Hair creeps up the spindle of a robot vacuum's side brush and ends in the gearbox. Something is needed in the gap above the brush to keep it out.

- Spindle: Ø6.9, vertical, 150 rpm, in either direction.
- Below: the brush hub's top face, turning with the spindle, solid out to Ø9.2, then an open groove to Ø17.4.
- Above, fixed: the end of the gearbox's tube, Ø11 outside and Ø7.1 bore, 1.0 mm above the hub. Round it, the roof of a cup, 1.2 mm above the hub, with an 11.5 hole for the tube. The cup is Ø24. The hole ends blind at the gearbox's underside.
- End play of the spindle: from this position the hub can drop 0.1 mm and rise 0.2 mm.
- The drive has only 0.03 N m, so drag must be slight.
- Dust, hair, some damp; no oil allowed on the floor.
- It should come off with the brush for cleaning.
- 200,000 a year.

With 0.03 N m to spend, the barrier may touch but not press hard. Felt suits that: its fibres catch hair, it runs dry and it doesn't grip the spindle as rubber would. Flat rings are die cut from 1 mm sheet.

The thickness equals the gap under the gearbox's tube as drawn. With the spindle's end play that gap runs from 0.8 to 1.1 mm. A brush that is pushed up squeezes the felt by 0.2 at most; one that hangs leaves up to 0.1 open, which only the felt's loose fibres bridge. A thin hair can slip through there to the gears, so the felt must be 1.2 thick instead of 1: it then touches in every position, squeezed by 0.1 to 0.4. It must be a soft grade, to keep the drag slight: 1 N on it, at a friction of 0.3 and a radius of 4 mm, takes 0.0012 N m, 4% of what the drive has. The 7 mm bore leaves about 0.1 on the spindle's diameter.

There are two ways up for hair: between spindle and tube, and between the tube and its 11.5 hole. An outer diameter of 14 covers both, with about 1.3 mm beyond the second. It only shields the second, though: up to 0.3 mm stays open between felt and roof, and a hair is about 0.1 thick or less. Hair that slips in there ends under the gearbox, not among its gears. It stays well inside the 24 mm cup, so it can't rub on the cup's wall.

Nothing fastens it. When the brush is unscrewed, the washer slides off the spindle and can be cleaned or replaced.

CAD program (CadQuery, mm):

```python
"""Felt washer."""

import cadquery as cq

BRUSH_SPINDLE_D = 7
FELT_THICK = 1

result = cq.Workplane("XY").circle(14 / 2).circle(BRUSH_SPINDLE_D / 2).extrude(FELT_THICK)
```
